A case conveyor's trough is folded from 2.5 mm stainless sheet and is levelled by jack bolts, each in a steel block on the outside of the trough's wall; this piece goes between block and wall, to spread the block's load over the thin wall. From the lower edge of the wall's flat part, which is 131 mm high between its bends, the block starts 40 mm up and is 60 mm high, 60 mm wide and 40 mm deep, with the bolt in its middle pushing up with as much as 500 N. At the tighter of the two places, a bearing housing begins 85 mm to one side of the block's centreline and a cable tray 108 mm to the other; it is wiped down and unpainted, and the yearly need is 48.

The bolt pushes beside the wall and so tries to bend it. On the bare sheet, 500 N at 20 mm is 10 N m, half going up and half down the wall. On a strip as wide as the block, 5,000 / (60 × 2.5²/6) gives 80 MPa. 304 yields at about 210 MPa, and such a strip, pinned at both bends, moves by less than 0.1 mm, so the bare wall would hold; the plate is there for margin and stiffness. With a 6 mm plate the lever grows to 26 mm, but the plate alone sees 6,500 / (60 × 6²/6) = 18 MPa.

The plate is 131 mm high, so it covers the flat from bend to bend and hands the load to the stiff corners. At 180 mm wide, set 10 mm toward the tray, it leaves 5 mm to the bearing and 8 mm to the tray. It is 304 like the trough, so it welds to it and needs no paint. Laser cutting gives the outline with its 2 mm corners in one step.

The part in CadQuery (millimetres):

```python
"""Jack plate."""

import cadquery as cq

CLEAR = 240
SILL_H = 150
SILL = CLEAR + SILL_H
CASE_PLATE_T = 5
TROUGH_T = 2.5
TROUGH_TOP = 536
TROUGH_Z = SILL + CASE_PLATE_T
JACK_PLATE = (180, 6)


def make_jack_plate():
    """It covers the wall between its two bends. y is the height above the floor: the lower edge of the wall's flat part is at y = 400. x = 0 is the plate's middle, z = 0 the wall's outer face."""
    w, t = JACK_PLATE
    y0, y1 = TROUGH_Z + 2 * TROUGH_T, TROUGH_TOP - 2 * TROUGH_T
    return (
        cq.Workplane("XY")
        .center(0, (y0 + y1) / 2)
        .rect(w, y1 - y0)
        .extrude(t)
        .edges("|Z")
        .fillet(2)
    )


result = make_jack_plate()
```
